- First gear of a small toy drive, on the motor's shaft.
- Datum: the motor's front face, distances along the shaft.
- Shaft: 2.0 mm, knurled (the knurl adds 0.1), ends at 8.0. The motor's nose stands out to 1.6.
- Drives an acetal crown gear, module 0.5, 28 teeth, pressure angle 20°, whose axis crosses the shaft's line at 14.0. Its teeth lie between 6.3 and 7.5; their tips pass 1.65 from the shaft's axis, and the disc behind them 2.75.
- The reduction here must be 3.5 to 1.
- Another gear, 6.25 across, turns about the crown gear's axis: stay short of 10.
- 9,000 rpm; 0.6 mN m running, 2.4 at stall.
- 200,000 a year, fitted by hand.

A ratio of 3.5 on 28 teeth leaves 8 teeth. So few would be badly undercut at the root, so the profile is shifted outward by 0.3 module, and the tips are topped to keep a land. The gear is then 5.15 mm across and clears the crown gear's disc by 0.17 mm.

The root circle is 3.05 mm and the bore 1.98, which leaves a wall of only 0.5 mm over the knurl. Nylon stretches there, where a stiffer plastic is likelier to split. It also runs well against acetal. At stall the teeth carry 2.4 / 2 = 1.2 N, which is little.

The gear is 5.5 long with a blind bore 4.5 deep. Pressed until the shaft bottoms, it always sits from 3.5 to 9.0 and covers the crown's teeth on both sides, with no gauge needed. The closed end takes the moulding's gate.

The model, in build123d:

```python
"""Motor pinion. z runs along the shaft from the open end, which sits 3.5 from the motor's front face."""

import math
from build123d import *

LEFT, RIGHT = 1, -1
SIDES = (LEFT, RIGHT)
PRESS = 0.02  # moulded bores under the plain size of their shafts; the knurls add 0.1 and are not drawn


def step(point, distance, angle):
    return point[0] + distance * math.cos(math.radians(angle)), point[1] + distance * math.sin(math.radians(angle))


MODULE, PRESSURE_ANGLE, SHIFT, BACKLASH = 0.5, 20, 0.3, 0.06
Z_MOTOR = 8
Z_PINION = 10
SHAFT_D = 2
PINION_L = 5.5
PINION_BORE_L = 4.5


def pin(at, d, z0, z1, draft=0.0):
    """A round post or core pin, d across at z0, narrowing toward z1."""
    plane, h = Plane((*at, z0), x_dir=(1, 0, 0), z_dir=(0, 0, math.copysign(1, z1 - z0))), abs(z1 - z0)
    return Solid.make_cone(d / 2, d / 2 - h * math.tan(math.radians(draft)), h, plane) if draft else Solid.make_cylinder(d / 2, h, plane)


def lead_in(at, d, z, way, size=0.3):
    """The chamfer at the mouth z of a hole that runs along way."""
    return Solid.make_cone(d / 2 + size, d / 2 - 0.1, size + 0.1, Plane((*at, z), x_dir=(1, 0, 0), z_dir=(0, 0, way)))


def gear_outline(teeth, shift=0.0):
    """Involute teeth, the first on +x; small pinions are topped to keep a land."""
    alpha, pitch = math.radians(PRESSURE_ANGLE), MODULE * teeth / 2
    base, root, tip = pitch * math.cos(alpha), pitch + MODULE * (shift - 1.25), pitch + MODULE * (shift + {Z_MOTOR: 0.85, Z_PINION: 0.95}.get(teeth, 1))
    involute = lambda a: math.tan(a) - a
    thick = MODULE * (math.pi / 2 + 2 * shift * math.tan(alpha)) - BACKLASH
    half = lambda r: math.degrees(thick / (2 * pitch) + involute(alpha) - involute(math.acos(min(base / r, 1))))
    low = max(base, root)
    radii, edges = [low, (2 * low + tip) / 3, tip], []
    for k in range(teeth):
        on = lambda r, s, more=0: (*step((0, 0), r, (k + more) * 360 / teeth + s * half(r)), 0)
        edges += [Edge.make_three_point_arc(*[on(r, s) for r in radii]) for s in SIDES]
        edges += [Edge.make_line(on(tip, -1), on(tip, 1)), Edge.make_line(on(root, 1), on(root, -1, 1))]
        edges += [Edge.make_line(on(root, s), on(low, s)) for s in SIDES if low > root]
    return Face(Wire(edges))


def bore(d, z0, z1):
    return [pin((0, 0), d, z0, z1), lead_in((0, 0), d, z0, 1, 0.15)]


with BuildPart() as gear:
    extrude(gear_outline(Z_MOTOR, SHIFT), PINION_L, dir=(0, 0, 1))
    add(bore(SHAFT_D - PRESS, 0, PINION_BORE_L), mode=Mode.SUBTRACT)  # the motor's shaft bottoms in it

result = gear.part
```
